Under the cabin floor of a delivery robot, this part guides the roller of a sliding door leaf and carries off whatever falls through the roller's slot. Datum: shut roller's centre, at the floor's underside; s along the run, depth downward.

- Roller: 11 mm diameter, depth 0.5 to 5.5 mm, straight run of 126 mm; its 8.5 mm screw head reaches depth 10.5.
- The door drive pushes with up to 26 N.
- Floor slot 11 mm wide, cleaned with a brush.
- Four M3 studs in the floor: 110 mm apart along s, 27 mm across, centred at s 63.
- An electronics tub lies below, its rim at depth 40 and s 153. Liquid must drop beyond the rim and inside an outer skin, which stands at s 200 at depth 35 and leans in to s 187 at the floor.
- The roller must stay clear of standing liquid.
- Drinks, crumbs, cleaning agents. 4,000 a year, alike for left and right.

Guide and drain become one moulding, because a joint between them would leak over the electronics. Acetal slides well against the steel roller and takes up little water.

The channel is 11.4 mm wide at the top, so the 11 mm roller runs with little play and a brush can follow the whole slot. Its floor starts 14 mm down, 8.5 mm below the roller, and falls 5 degrees.

It runs on past the roller's travel to s 176. There a 10 mm outlet with a drip collar lets liquid fall 23 mm beyond the tub's rim. The channel's rounded end reaches s 184 at the floor. The leaning skin crosses the run 15 degrees off square, so it comes nearest beside the centreline, and clears the end by about 2 mm. The collar ends at depth 35, so the whole channel passes above the rim.

Walls are 2.5 mm thick with 0.6 degrees of draft, and everything releases in one direction. A 3 mm flange, 37 mm wide, lies against the floor and takes the four studs. The shape is symmetric about its run, so one mould serves both doors.

CAD program (FreeCAD, mm):

```python
"""Floor track. The roller runs at its top, clear of the wet. Spills and crumbs go down the gutter, over the tub's rim, and drop out inside the outer skin. x is s and z is depth, so the part is drawn upside down"""

import math
import FreeCAD as App
import Part
from FreeCAD import Vector

TRACK_RUN = 126
ROLLER_D = 11
GUTTER_DEPTH, GUTTER_WALL, GUTTER_RUN, GUTTER_FALL, OUTLET_D = 14, 2.5, 176, 5, 10
CLEAR = {3: 3.4, 4: 4.5, 5: 5.5, 6: 6.6, 8: 9}
UP = Vector(0, 0, 1)


def grid(place, dx, dy, z=0):
    """Four places round the middle of place, dx and dy apart."""
    return [place + Vector(x, y, z) for x in (-dx / 2, dx / 2) for y in (-dy / 2, dy / 2)]


gutter_nuts = grid(Vector(TRACK_RUN / 2, 0, 0), 110, 27, 3)


def holes(spots, d, depth=12):
    """Holes along the shanks of screws that stand at spots."""
    return [Part.makeCylinder(d / 2, depth + 0.5, p + Vector(0, 0, 0.5), Vector(0, 0, -1)) for p in spots]


def track_flange(*ears):
    """About the middle of the roller's run, with an ear of the given length to each side."""
    a = (TRACK_RUN + 2) / 2
    r = (ROLLER_D + 14) / 2
    outline = Part.Wire([
        Part.LineSegment(Vector(-a, -r, 0), Vector(a, -r, 0)).toShape(),
        Part.Arc(Vector(a, -r, 0), Vector(a + r, 0, 0), Vector(a, r, 0)).toShape(),
        Part.LineSegment(Vector(a, r, 0), Vector(-a, r, 0)).toShape(),
        Part.Arc(Vector(-a, r, 0), Vector(-a - r, 0, 0), Vector(-a, -r, 0)).toShape(),
    ])
    flange = Part.Face(outline).extrude(Vector(0, 0, 3))
    for y, length in zip((9, -9), ears):
        ear = Part.makeBox(length, 19, 3, Vector(-length / 2, y - 19 / 2, 0))
        corners = [e for e in ear.Edges if e.BoundBox.ZLength > 2]
        flange = flange.fuse(ear.makeFillet(4, corners))
    return flange.removeSplitter()


def gutter(wall):
    """The gutter's room, grown by wall. It starts under the shut roller and falls toward +x."""
    height = 40
    r = (ROLLER_D + 0.4) / 2 + wall
    r_top = r - height * math.tan(math.radians(0.6))
    start = Vector(-2, 0, 0)
    end = Vector(GUTTER_RUN, 0, 0)
    section = Part.makePolygon([
        start + Vector(0, -r, 0),
        start + Vector(0, r, 0),
        start + Vector(0, r_top, height),
        start + Vector(0, -r_top, height),
        start + Vector(0, -r, 0),
    ])
    middle = Part.Face(section).extrude(end - start)
    # half a cone rounds off each end
    start_end = Part.makeCone(r, r_top, height, start, UP, 180).rotated(start, UP, 90)
    far_end = Part.makeCone(r, r_top, height, end, UP, 180).rotated(end, UP, -90)
    room = middle.multiFuse([start_end, far_end]).removeSplitter()

    # the top of this box is the sloping floor
    below = Part.makeBox(300, 60, 100, Vector(-50, -30, -100))
    below.Placement = App.Placement(
        Vector(0, 0, GUTTER_DEPTH + wall), App.Rotation(Vector(0, 1, 0), -GUTTER_FALL)
    ) * below.Placement
    return room.common(below)


outlet = Vector(GUTTER_RUN, 0, GUTTER_DEPTH + round(GUTTER_RUN * math.tan(math.radians(GUTTER_FALL))))

p = track_flange(TRACK_RUN, TRACK_RUN).translated(Vector(TRACK_RUN / 2, 0, 0))
p = p.fuse(gutter(GUTTER_WALL)).removeSplitter()
p = p.cut(gutter(0))
# drip collar
p = p.fuse(Part.makeCone(OUTLET_D / 2 + 2, OUTLET_D / 2 + 1.9, 4.5, outlet + Vector(0, 0, 1.5)))
p = p.cut(Part.makeCone(OUTLET_D / 2, OUTLET_D / 2 + 0.1, 7, outlet + Vector(0, 0, -1)))
p = p.cut(holes(gutter_nuts, CLEAR[3]))

result = p.removeSplitter()
Part.show(result)
```
